- Job: closes the rear of a wafer rinser's lower compartment, which holds the mains electrics, and braces the cabinet sideways. The front panel floats on its screws and braces nothing.
- Datum: the cabinet's middle and the floor plate's top face, seen from behind.
- Side walls: polypropylene, inner faces 436 mm apart, with rebates 3 mm deep.
- Floor plate and deck: polypropylene, 394 mm apart, each with a rebate 3 mm deep.
- Mains inlet: 150 mm left, 190 mm up; body 31.4 x 24.4 mm, flange 52 x 30 mm, two M3 screws 42 mm apart. Its cable is tied 90 mm above it, on a mount with one M4 screw.
- Drip tray's drain: an M16 bulkhead union 150 mm right, 190 mm up.
- Cooling: a motor drive, a power supply and relays warm the air; there is no fan. Fingers must stay out.
- Load: a push of 186 N at the cabinet's top.
- Quantity: 200 a year.

Air has to pass without a fan, so there are two groups of ten slots, centred 70 and 320 mm above the floor plate. Warm air leaves by the upper group and draws cool air in through the lower. Each slot is 120 x 6 mm, too narrow for a finger.

The wall is routed from 12 mm polypropylene sheet and welded in on all four edges. At 442 x 400 mm it fills the 436 x 394 mm opening and the 3 mm rebates round it, which place it for welding.

The slots leave 442 - 240 = 202 mm of sheet in their rows. If this wall took the whole push alone, the shear there would be 186 / (202 x 12) = 0.08 MPa.

The mains inlet sits in a 32 x 25 mm cut-out. Its M3 screws, and the M4 screw of the cable's tie mount, have their threads in the sheet, so they need no nuts. A 16.4 mm hole takes the drain's union.

CAD program (build123d, mm):

```python
"""Back wall. Closes the base; air enters at the lower slots and leaves at the upper"""

from build123d import *

M4 = (4, 0.7)
WIDTH = 460
BASE_H = 434
WALL = 12
SLAB = 20
INSIDE = WIDTH - 2 * WALL
HOUSED = 3
SPAN = INSIDE + 2 * HOUSED
VENT, VENT_PITCH, VENT_ROWS = (120, 6), 14, (70, 320)
MAINS_AT, MAINS_CUT, MAINS_SCREWS = (-150, 190), (32, 25), 42  # in the back wall
MAINS_TIE_AT = (MAINS_AT[0], 280)  # over the inlet
LEAK_OUTLET = (150, MAINS_AT[1])
UNION_HOLE = 16.4


def pierce(d, *places):
    with Locations(*places):
        Hole(d / 2)


with BuildPart() as wall:
    with BuildSketch():
        with Locations((0, -HOUSED)):
            Rectangle(SPAN, BASE_H - 2 * (SLAB - HOUSED), align=(Align.CENTER, Align.MIN))
        with Locations(*[(0, h) for h in VENT_ROWS]):
            with GridLocations(VENT[0] + 30, VENT_PITCH, 2, 5):
                SlotOverall(*VENT, mode=Mode.SUBTRACT)
        with Locations(MAINS_AT):
            RectangleRounded(*MAINS_CUT, 3, mode=Mode.SUBTRACT)
    extrude(amount=WALL)
    pierce(3, *[(MAINS_AT[0] + side * MAINS_SCREWS / 2, MAINS_AT[1]) for side in (-1, 1)])
    pierce(UNION_HOLE, LEAK_OUTLET)
    pierce(M4[0], MAINS_TIE_AT)

result = wall.part
```
